It turns a lift-off rack of test tubes, 5 kg when full, under a fixed outlet. Datum: end face of the drive shaft, z up.
- Shaft: 14.98 mm across, M4 thread in its end, and a 3 mm pin at 5 mm radius standing 3 mm proud. Peak torque 2.5 N m.
- Below: a lid at z −9.5 mm, with screw heads to z −7.8 mm at 29 and 106 mm radius.
- Rack: it stands on a foot ring of 110 mm radius. Its floor is 9.5 mm above that ring's foot, and its centre socket is 17.3 mm across. One notch in the ring takes a 6 mm pin.
- A spring-loaded roller runs on the outer rim, at 118 mm radius, between z −2.5 and +4.5 mm, with up to 30 N.
- Drips of buffer and caustic; hard daily handling.
- 1,000 a year.

Rim and boss must run true to the shaft, since the roller follows one and the rack centres on the other. That points to turning, from a sawn slice of 6061-T6; it is then anodised. That bears drips of buffer, but caustic attacks it and has to be wiped off soon.

The disc is 236 mm across. Its floor is 7 mm thick and takes the rack's pin in a 5.97 mm press hole at 110 mm radius. The rim stands 7 mm above the floor and gives the roller a band 14 mm high. It also holds back drips, and stays 2.5 mm below the rack's floor.

A 17 mm boss enters the rack's socket with 0.3 mm of play. The M4 screw's head sinks into it. From below, a 15 mm bore takes 9 mm of shaft, and the shaft's end carries the load. The pin transmits 2.5 N m at 5 mm, or 500 N. Over 3 × 3 mm of aluminium that is 56 MPa, well below yield.

CAD program (CadQuery, mm):

```python
"""Turntable. The brief's datum, the end face of the drive shaft, lies at z = SHAFT_TOP here."""

import math
import cadquery as cq


def tan(degrees):
    return math.tan(math.radians(degrees))


SHAFT_TOP, SHAFT_DOWEL_R = 186.5, 5
TABLE_R, TABLE_LOW, TABLE_FLOOR, TABLE_RIM, TABLE_HUB, TABLE_BOSS = 118, 182, 189, 196, 177.5, 198
TABLE_DISH_R, TABLE_BOSS_R, TABLE_SCREW_Z = 114, 8.5, 193
TABLE_OUTSIDE = [
    (18 - 0.5, TABLE_HUB), (18, TABLE_HUB + 0.5), (18, TABLE_LOW),
    (TABLE_R - 0.5, TABLE_LOW), (TABLE_R, TABLE_LOW + 0.5), (TABLE_R, TABLE_RIM),
]
TABLE_DISH = [
    (TABLE_DISH_R, TABLE_RIM), (TABLE_DISH_R, TABLE_FLOOR), (TABLE_BOSS_R, TABLE_FLOOR),
    (TABLE_BOSS_R, TABLE_BOSS - 1), (TABLE_BOSS_R - 1, TABLE_BOSS),
]
TABLE_BORE = [
    (9.5 / 2, TABLE_BOSS), (9.5 / 2, TABLE_SCREW_Z), (4.5 / 2, TABLE_SCREW_Z),
    (4.5 / 2, SHAFT_TOP), (7.5, SHAFT_TOP), (7.5, TABLE_HUB + 0.5), (8, TABLE_HUB),
]
RACK_PIN_AT = (0, -110)


def turn(profile, origin=(0, 0, 0)):
    """Revolves a closed (r, z) profile about the upright axis through origin."""
    return (
        cq.Workplane("XZ", origin=origin)
        .polyline(profile).close()
        .revolve(360, (0, 0, 0), (0, 1, 0))
    )


def drilled(origin, d, depth, point=140):
    """A drill's tool body, upward from origin and ending in the drill's point."""
    tip = depth + d / 2 / tan(point / 2)
    return turn([(0, 0), (d / 2, 0), (d / 2, depth), (0.01, tip), (0, tip)], origin)


rack_pin_hole = (
    cq.Workplane("XY", origin=(*RACK_PIN_AT, TABLE_LOW))
    .circle(5.97 / 2)
    .extrude(TABLE_FLOOR - TABLE_LOW)
)

table = (
    turn(TABLE_OUTSIDE + TABLE_DISH + TABLE_BORE)
    .cut(drilled((SHAFT_DOWEL_R, 0, SHAFT_TOP), 3.1, 4))
    .cut(rack_pin_hole)
)

result = table
```
